Please design the left finger of a microplate gripper. Use x ahead of the wrist's axis, y to the left of the gripper's middle and z down from its top, with the jaws shut.

It bolts to an aluminium jaw. The jaw's outward face is at y 40.5, from x 57 to 77, under a ledge at z 31.5. Its two M2.5 threads are at x 61 and 72, z 35. At the far end hangs a small rocking tip, whose top is at z 45.5. It turns on a shoulder screw with an M2 thread at x 152.5, y 42.5, and a 2 mm pin at x 145 limits its rocking.

A plate pushes the tip outward with 23 N. The finger itself may give 0.6 mm there. In a collision its end can meet 60 N from any side, and it must spring back. It gets wiped with disinfectant. 400 a year.

The finger has to be slim and yet give no more than 0.6 mm over a length of about 75 mm. That asks for steel. A bar 4 mm wide and 6 high bends by about 0.45 mm under 23 N, where aluminium would bend three times as far.

In a collision, 60 N on the end bends the chamfered bar's thin side to 60 × 71 / 15.7 = 271 MPa. Hardened to 48 HRC, 420 stainless springs back from that with a wide margin, and it bears wiping. The finger is milled from flat bar, then hardened and passivated. A hand wipes along its outer edges and can meet them in a collision, and sharp edges of hardened steel would cut it. So they are chamfered by 0.3 mm, and the corners rounded by 0.5 mm, on the mill, before hardening.

The root is 6 mm thick and 14 high. It lies under the jaw's ledge, and its screw heads sink in 2.5 mm. Radii of 3.5 and 3 mm lead from root to bar, so no sharp corner sits where bending is highest. A second pair of screw holes lies below the used ones. Two 2 mm holes near the end take the tip's screw and pin.

The model, in CadQuery:

```python
"""Left finger. Here z points up from the gripper's top, so the brief's depths are negative."""

import cadquery as cq

CLEAR = {2: 2.4, 2.5: 2.9, 3: 3.4, 4: 4.5, 5: 5.5, 6: 6.6}
COUNTERBORE = {2: 4.4, 2.5: 5.2, 3: 6.5, 4: 7.5, 5: 9.5, 6: 11}
EDGE_BREAK, CORNER_BREAK = 0.3, 0.5  # what a hand meets: cut edges are chamfered on the mill, corners are rounded
JAW_X = (57, 77)
JAW_Y = (33.5, 46.5)
FINGER_Y, FINGER_W, FINGER_ROOT_Z, FINGER_BAR_Z, FINGER_END = 42.5, 4, (-45.5, -31.5), (-45.5, -39.5), 156
FINGER_NECK, FINGER_BLEND = 82, 3  # where the root runs out into the bar
FINGER_HOLES = [(x, z) for z in (-35, -42) for x in (61, 72)]
TIP_X = 152.5
TIP_PIN = 7.5


def on_y(y, points):
    return [(x, y, z) for x, z in points]


def edges_at(body, points):
    return [body.edges(cq.selectors.NearestToPointSelector(p)).val() for p in points]


inside = FINGER_Y - FINGER_W / 2
side = [
    (JAW_X[0], FINGER_ROOT_Z[0]),
    (FINGER_END, FINGER_ROOT_Z[0]),
    (FINGER_END, FINGER_BAR_Z[1]),
    (JAW_X[1], FINGER_BAR_Z[1]),
    (JAW_X[1], FINGER_ROOT_Z[1]),
    (JAW_X[0], FINGER_ROOT_Z[1]),
]
finger = cq.Workplane("XZ", origin=(0, inside, 0)).polyline(side).close().extrude(inside - JAW_Y[1])
root_corner = (JAW_X[1], (inside + JAW_Y[1]) / 2, FINGER_BAR_Z[1])
finger = finger.edges(cq.selectors.NearestToPointSelector(root_corner)).fillet(3.5)

relief = (
    cq.Workplane("XY", origin=(FINGER_NECK, inside + FINGER_W, FINGER_ROOT_Z[0]))
    .box(
        FINGER_END - FINGER_NECK,
        JAW_Y[1] + FINGER_BLEND - (inside + FINGER_W),
        FINGER_ROOT_Z[1] - FINGER_ROOT_Z[0],
        centered=False,
    )
    .edges("<X and <Y")
    .fillet(FINGER_BLEND)
)
finger = finger.cut(relief)

corners = on_y(
    FINGER_Y,
    [(JAW_X[0], z) for z in FINGER_ROOT_Z] + [(JAW_X[1], FINGER_ROOT_Z[1])] + [(FINGER_END, z) for z in FINGER_BAR_Z],
)
neck = (FINGER_NECK, JAW_Y[1], sum(FINGER_BAR_Z) / 2)
finger = finger.newObject(edges_at(finger, [*corners, neck])).fillet(CORNER_BREAK)
finger = finger.edges("|X").chamfer(EDGE_BREAK)  # runs on round the corners, along every outer edge

finger = (
    finger.copyWorkplane(cq.Workplane("ZX", origin=(0, JAW_Y[1], 0)))
    .pushPoints([(z, x) for x, z in FINGER_HOLES])
    .cboreHole(CLEAR[2.5], COUNTERBORE[2.5], 2.5)
)
finger = (
    finger.copyWorkplane(cq.Workplane("XY", origin=(0, FINGER_Y, FINGER_BAR_Z[1])))
    .pushPoints([(TIP_X, 0), (TIP_X - TIP_PIN, 0)])
    .hole(CLEAR[2])  # for the tip's screw and its pin
) if False else (
    finger.copyWorkplane(cq.Workplane("XY", origin=(0, FINGER_Y, FINGER_BAR_Z[1])))
    .pushPoints([(TIP_X, 0), (TIP_X - TIP_PIN, 0)])
    .hole(2)  # for the tip's screw and its pin
)

result = finger
```
